This piece is the floor of a press-tending robot: it joins four legs below to the lift's upright and the cabinet above. Measure from the swing axis on its top face, x forwards. The upright's foot covers x −295 to −95 and y −135 to 235, with M12 screws at x −270 and −115, y −115, 0 and 115, and at (−270, 205), and 10 mm dowels at (−115, −60) and (−270, 160). The cabinet takes M6 screws at (−365, −245, −135 and −15, ±285), (175, ±60) and (−475, ±100 and ±220). The legs, 70 × 100 mm, stand centred at x −451 and 151, y ±331. Run-ons into the arm's end stops tip the upright with 6.4 kN m fore and aft, or twist it about the vertical with 1.2 kN m. Floor space is 850 × 1,050 mm, in oil mist; 200 a year.

The upright must stand square on a plate that also gets legs welded to it. I laser-cut the plate from 15 mm S235, 680 × 770 mm, which leaves a 4 mm ledge round the legs for the weld.

The upright's seat is a pocket 1.5 mm deep, milled while the plate is still flat. It is 3 mm larger than the foot all round. The nearest leg is more than 120 mm from it, so welding heat stays away.

The M12 threads keep 13.5 mm of depth under the pocket. Tipping backwards is the worst: 6.4 kN m over the 180 mm from the foot's rear edge to the front screws is 36 kN, shared by three.

The dowels lie 269 mm apart, so the 1.2 kN m twist puts at most 4.5 kN on each, or 57 MPa in shear, even without friction. The fourteen M6 holes are threaded in the plate, so the cabinet needs no nuts underneath. Both rims have a 0.4 mm chamfer for hands and paint.

The part in build123d (millimetres):

```python
"""Base plate."""

from build123d import *

UP = (0, 0, 1)
FORE = (1, 0, 0)
FAR = (0, 1, 0)
UNDER = (Align.CENTER, Align.CENTER, Align.MAX)
CUT = Mode.SUBTRACT
TIGHT = 0.02
EDGE_BREAK = 0.4  # round the plate's upper and lower rims


def grid(xs, ys):
    return [(x, y) for x in xs for y in ys]


def pair(value, middle=0):
    return middle - value, middle + value


REAR = -490
FRONT = 190
BASE_W = 770
BASE_T = 15
CABINET_W = 600
WALL_IN = 2
WALL_Y = CABINET_W / 2 - WALL_IN
WALL_REAR = REAR + WALL_IN
WALL_FRONT = FRONT - WALL_IN
LIP_HOLE = 13  # from the wall
CLEAT_PITCH = 120
FRONT_CLEAT_X = -75
REAR_CLEAT_X = -305
REAR_CLEAT_Y = pair(160)
FRONT_SHELL_BOLTS = grid(pair(CLEAT_PITCH / 2, FRONT_CLEAT_X), pair(WALL_Y - LIP_HOLE)) + grid([WALL_FRONT - LIP_HOLE], pair(CLEAT_PITCH / 2))
REAR_SHELL_BOLTS = (grid(pair(CLEAT_PITCH / 2, REAR_CLEAT_X), pair(WALL_Y - LIP_HOLE))
                    + grid([WALL_REAR + LIP_HOLE], [y for middle in REAR_CLEAT_Y for y in pair(CLEAT_PITCH / 2, middle)]))
SCREW_X = -160
SOLE = (-135, 65, -135, 235)
SOLE_BOLTS, SOLE_DOWELS = grid((-110, 45), (-115, 0, 115)) + [(-110, 205)], [(45, -60), (-110, 160)]
PAD_DEEP, PAD_OVER, PAD_R = 1.5, 3, 9  # the milled seat: its depth, its margin round the upright's foot, and its corner radius less 2


def at(x, y, z, way=UP, across=None):
    """A place whose z points along way."""
    return Location(Plane((x, y, z), x_dir=across or (FAR if way[0] else FORE), z_dir=way))


def face(points, level=0, way=UP):
    """Places on the face at that level which looks along way; points give the other two coordinates in order."""
    axis = [abs(v) for v in way].index(1)
    return [at(*p[:axis], level, *p[axis:], way) for p in points]


def drilled(places, d, depth):
    with Locations(*places):
        Cylinder(d / 2, depth, align=UNDER, mode=CUT)


def window(place, length, width, r, depth):
    with BuildSketch() as opening:
        RectangleRounded(length, width, r) if 2 * r < min(length, width) else SlotOverall(max(length, width), 2 * r, rotation=90 * (width > length))
    extrude(place * opening.sketch, amount=-depth, mode=CUT)


def plate(points, t, r=0, plane=Plane.XY):
    with BuildSketch(plane) as outline:
        Polygon(*points, align=None)
        if r:
            fillet(outline.vertices(), r)
    extrude(outline.sketch, amount=t, dir=plane.z_dir)


def rectangle(xs, ys):
    return [(xs[0], ys[0]), (xs[1], ys[0]), (xs[1], ys[1]), (xs[0], ys[1])]


chamfers = True

x0, x1, y0, y1 = SOLE
with BuildPart() as part:
    plate(rectangle((REAR, FRONT), pair(BASE_W / 2)), -BASE_T, 3)
    if chamfers:
        chamfer(part.edges().filter_by(Plane.XY), EDGE_BREAK)
    window(Pos(SCREW_X + (x0 + x1) / 2, (y0 + y1) / 2, 0), x1 - x0 + 2 * PAD_OVER, y1 - y0 + 2 * PAD_OVER, PAD_R + 2, PAD_DEEP)
    drilled(face([(SCREW_X + x, y) for x, y in SOLE_BOLTS]), 12, BASE_T)
    drilled(face([(SCREW_X + x, y) for x, y in SOLE_DOWELS]), 10 - TIGHT, BASE_T)
    drilled(face(FRONT_SHELL_BOLTS + REAR_SHELL_BOLTS), 6, BASE_T)

result = part.part
```
